At the left rear of a measuring frame a thin upright post hangs beside a horizontal plate. This block ties the two together and stiffens the post.

Origin: on the post's inner face and the plate's underside; x inward, y back, z up, in mm.
- Plate above: M3 screws come down at (−9, −5.5), (5, 9) and (5, 20).
- Post, on the plane x 0 from y 3.5 back: M3 screws at y 8.5 and 20.5, z −16 and −74.
- The plate's rounded edge has radius 106.5 about (58, −82.4). Stay inside it.
- A laser head's support can come as near as x 10.
- Wafers and robot move below z −88.
- Handling load 50 N, through the post.
- Clean room, no loose particles; 40 a year.

The post needs a long hold and the plate a wide one, so the section is an angle, milled from 6061-T6 bar and anodised.

One leg lies along the post, 9.5 mm thick and 24 mm long. That puts the plate's two rear screws near its middle and leaves 0.5 mm to the laser support. The other leg reaches 16 mm outward in front of the post and takes the third screw, so that the three form a triangle instead of a line.

A square outer corner would stand about 4 mm outside the plate's rounded edge. A 7 mm bevel brings it just inside, and the front corner has a 3 mm one.

The block is 82 mm high. That takes in the lower post screws, with 6.5 mm of metal beneath them, and stays 6 mm above the robot's space. Threads are tapped 8 mm deep; the screws use 6 mm.

CAD program (OpenSCAD, mm):

```openscad
// Left corner block. z = 0 lies on the sensor plate, x = 0 on the rear post.

$fn = 96;
eps = 0.01;

M3 = 3;
M3_PITCH = 0.5;
M3_TAP_DRILL = M3 - M3_PITCH;
M3_DEPTHS = [8, 10.5];
RAIL_W = 4;
RAIL_H = 9.5;
RAIL_REAR_X = 62;
TAIL_X = RAIL_REAR_X - RAIL_W;
TAIL_Y = 184;
DEPTH = 208;
REF_T = 6.5;
REF_HEIGHT = 181.04;
REF_Z = RAIL_H + REF_T;
HEIGHT = REF_Z + REF_HEIGHT;
SENSOR_T = 9.5;
SENSOR_Z = HEIGHT - RAIL_H - SENSOR_T;
BLOCK_X = [48.5, 74];
BLOCK_Y = 173;
BLOCK_H = 82;
BLOCK_BEVELS = [3, 7];
BLOCK_SCREWS = [[67, 178.5], [53, 193], [53, 204]];
POST_DOWEL_Y = 198.5;
POST_SCREW_PITCH = 12;
POST_SCREWS = [for (z = [104, 162], s = [-1, 1]) [POST_DOWEL_Y + s * POST_SCREW_PITCH / 2, z]];

side = -1;

// Tapped hole down from z = 0, with the drilled hole beyond.
module tapped_hole() {
    translate([0, 0, -M3_DEPTHS[0]])
        cylinder(d = M3, h = M3_DEPTHS[0] + eps);
    translate([0, 0, -M3_DEPTHS[1]])
        cylinder(d = M3_TAP_DRILL, h = M3_DEPTHS[1] + eps);
}

module section() {
    inner = BLOCK_X[0];
    outer = BLOCK_X[1];
    front = BLOCK_BEVELS[0];
    back = BLOCK_BEVELS[1];
    points = [
        [inner, BLOCK_Y], [outer - front, BLOCK_Y], [outer, BLOCK_Y + front],
        [outer, TAIL_Y - back], [outer - back, TAIL_Y],
        [TAIL_X, TAIL_Y], [TAIL_X, DEPTH], [inner, DEPTH]
    ];
    polygon([for (p = points) [side * (p[0] - TAIL_X), p[1] - TAIL_Y]]);
}

difference() {
    translate([0, 0, -BLOCK_H])
        linear_extrude(height = BLOCK_H)
            section();

    for (p = BLOCK_SCREWS)
        translate([side * (p[0] - TAIL_X), p[1] - TAIL_Y, 0])
            tapped_hole();

    for (p = POST_SCREWS)
        translate([0, p[0] - TAIL_Y, p[1] - SENSOR_Z])
            rotate([0, side * 90, 0])
                tapped_hole();
}
```
